Each end of a robot's spring balancer swings on a bearing, and this part carries that bearing. The same part serves both ends. Datum: the pivot's centre.

- Bearing 25 × 62 × 25.4 mm, centred in the part's thickness and held endways in both directions.
- At the lower end it swings between two lugs 50 mm apart.
- It joins the balancer 54 mm from the pivot: at one end to a round steel head 28 mm across, at the other to a 25 mm steel rod.
- Pull up to 4.2 kN along that line, rising and falling with each stroke of the arm.
- Abrasive dust; the bearing has its own seals.
- Yearly need: 80.

The part ends up welded to a rod or a head, so weldable S355 is right, flame-cut from 40 mm plate. That thickness leaves 5 mm on each side between the lugs.

The ring has a 42 mm radius: 11 mm of wall round the bearing and 9.5 at the circlip groove. Even with the groove's wall all through, 2 × 9.5 × 40 = 760 mm² carries 4.2 kN at under 6 MPa. The neck is 44 mm wide where it meets the balancer, which leaves 8 mm beside the 28 mm head for the weld. Across the 40 mm thickness only 6 mm is left, and that limits the weld's leg.

The bearing goes in from one side against a shoulder with a 56 mm hole, and a circlip in a 65 mm groove closes the other. Seat and groove are cut after welding, so that heat cannot pull the seat out of round.

CAD program (FreeCAD, mm):

```python
"""Balancer eye."""

import math
import FreeCAD as App
import Part
from FreeCAD import Vector

LEAD = 0.8  # lead-in chamfer


def polar(radius, angle):
    return Vector(radius * math.cos(math.radians(angle)), radius * math.sin(math.radians(angle)), 0)


LARGE_BEARING = (25, 62, 25.4)  # bore, outer, width
EYE_T = 40
EYE_NECK_W = 44
LARGE_EYE = (42, 54)
CIRCLIP_GROOVE = (3, 2.15)


def disc(d, z0, z1):
    return Part.makeCylinder(d / 2, z1 - z0, Vector(0, 0, z0))


def seat(d, z0, z1):
    """A bore with a lead-in."""
    lead_in = Part.makeCone(d / 2, d / 2 + LEAD, LEAD, Vector(0, 0, z1 - LEAD))
    return disc(d, z0, z1 - LEAD).fuse(lead_in)


def eye_outline(radius, reach):
    half = EYE_NECK_W / 2
    side = math.degrees(math.atan2(half, reach) + math.acos(radius / math.hypot(reach, half)))
    lower, upper = polar(radius, -side), polar(radius, side)
    corner_low, corner_high = Vector(reach, -half, 0), Vector(reach, half, 0)
    return Part.Face(Part.Wire([
        Part.LineSegment(lower, corner_low).toShape(),
        Part.LineSegment(corner_low, corner_high).toShape(),
        Part.LineSegment(corner_high, upper).toShape(),
        Part.Arc(upper, Vector(-radius, 0, 0), lower).toShape(),
    ]))


size = LARGE_EYE
bore, outer, width = LARGE_BEARING

eye = eye_outline(*size)
eye.translate(Vector(0, 0, -EYE_T / 2))
eye = eye.extrude(Vector(0, 0, EYE_T))
eye = eye.cut(seat(outer, -width / 2, EYE_T / 2))
eye = eye.cut(disc(outer - 6, -EYE_T / 2, EYE_T / 2))
eye = eye.cut(disc(outer + CIRCLIP_GROOVE[0], width / 2, width / 2 + CIRCLIP_GROOVE[1]))

result = eye.removeSplitter()
Part.show(result)
```
